Inside a wood camping stove, one ring carries both the lid and the fire drum, and closes the top of the air gap around that drum. Heights are from the plane on which the lid rests.

- It is fixed in a thin steel drum of 121.5 mm bore, whose edge stands 2.7 mm above the plane.
- The lid's flat brim runs from 112 to 120.6 mm across. It brings down 50 N in all: three pot rests press on it 56.5 mm from the axis with 39 N each, and pull it up nearer the axis with 22 N each.
- The fire drum is 98 mm across and must lift out upward. It hangs by a flange 106 mm across and 0.5 mm thick, whose underside lies 1.7 mm below the plane.
- The flange reaches 600 °C and grows to 107.1 mm. It must still lie flat and stay clear of the lid.
- 30,000 pieces a year.

Two seats at different heights call for a stepped ring, drawn from 0.4 mm stainless steel 304. The upper ledge takes the lid. The step, 1.7 mm lower, takes the fire drum's flange, whose top then stays 1.2 mm below the lid's plane.

The step is 109 mm across at its floor corner. After the 1.2 mm bend radius the floor is flat out to 107.8 mm, so the hot 107.1 mm flange still lies flat. The side of the step slopes out to 111.5 mm, which suits a shallow draw.

The 101.5 mm opening lets the 98 mm drum through with room to grow, and leaves the cold, centred flange 2.25 mm of overlap all round to close the air gap.

An 8.5 mm skirt fits the outer drum's bore and gives height for a row of spot welds. The ring is blanked, drawn once, trimmed and punched, then polished after welding.

The model, in FreeCAD:

```python
"""Ledge ring. z = 0 is the skirt's lower edge; the lid rests at z = 8.5."""

import math

import FreeCAD as App
import Part
from FreeCAD import Vector

SHEET = 0.4
PLAY = 0.9  # on the diameter, of the shell (the outer drum) in the stove's base and of the lid in the shell
BASE_D = 124
SHELL_D = BASE_D - 2 * SHEET - PLAY
STEP_D = 109
STEP_TOP_D = 111.5
STEP_H = 1.7
LEDGE_OPENING, LEDGE_R, SKIRT = 101.5, 1.2, 8.5  # the skirt is welded into the shell
SHELL_BORE = SHELL_D - 2 * SHEET
LEDGE_PROFILE = [
    (LEDGE_OPENING / 2, SKIRT - STEP_H),
    (STEP_D / 2, SKIRT - STEP_H),
    (STEP_TOP_D / 2, SKIRT),
    (SHELL_BORE / 2, SKIRT),
    (SHELL_BORE / 2, 0),
]

# The underside of the sheet, with the step's corners moved along to keep its thickness
STEP_ANGLE = math.atan2(STEP_H, (STEP_TOP_D - STEP_D) / 2)
SHIFT = SHEET * math.tan(STEP_ANGLE / 2)
UNDERSIDE = [
    (LEDGE_OPENING / 2, SKIRT - STEP_H - SHEET),
    (STEP_D / 2 + SHIFT, SKIRT - STEP_H - SHEET),
    (STEP_TOP_D / 2 + SHIFT, SKIRT - SHEET),
    (SHELL_BORE / 2 - SHEET, SKIRT - SHEET),
    (SHELL_BORE / 2 - SHEET, 0),
]


def round_bends(body, corners, radius):
    """Fillet the circular edges that pass through corners (r, z)."""
    edges = [
        e
        for e in body.Edges
        if isinstance(e.Curve, Part.Circle)
        and any(
            abs(e.Curve.Radius - r) < 1e-3 and abs(e.Curve.Center.z - z) < 1e-3
            for r, z in corners
        )
    ]
    return body.makeFillet(radius, edges)


points = [Vector(r, 0, z) for r, z in LEDGE_PROFILE + UNDERSIDE[::-1]]
profile = Part.Face(Part.makePolygon(points + points[:1]))
ring = profile.revolve(Vector(0, 0, 0), Vector(0, 0, 1), 360)

# Inside and outside of each bend are concentric
ring = round_bends(ring, [LEDGE_PROFILE[1], UNDERSIDE[2], UNDERSIDE[3]], LEDGE_R)
ring = round_bends(ring, [UNDERSIDE[1], LEDGE_PROFILE[2], LEDGE_PROFILE[3]], LEDGE_R + SHEET)

result = ring
Part.show(result)
```
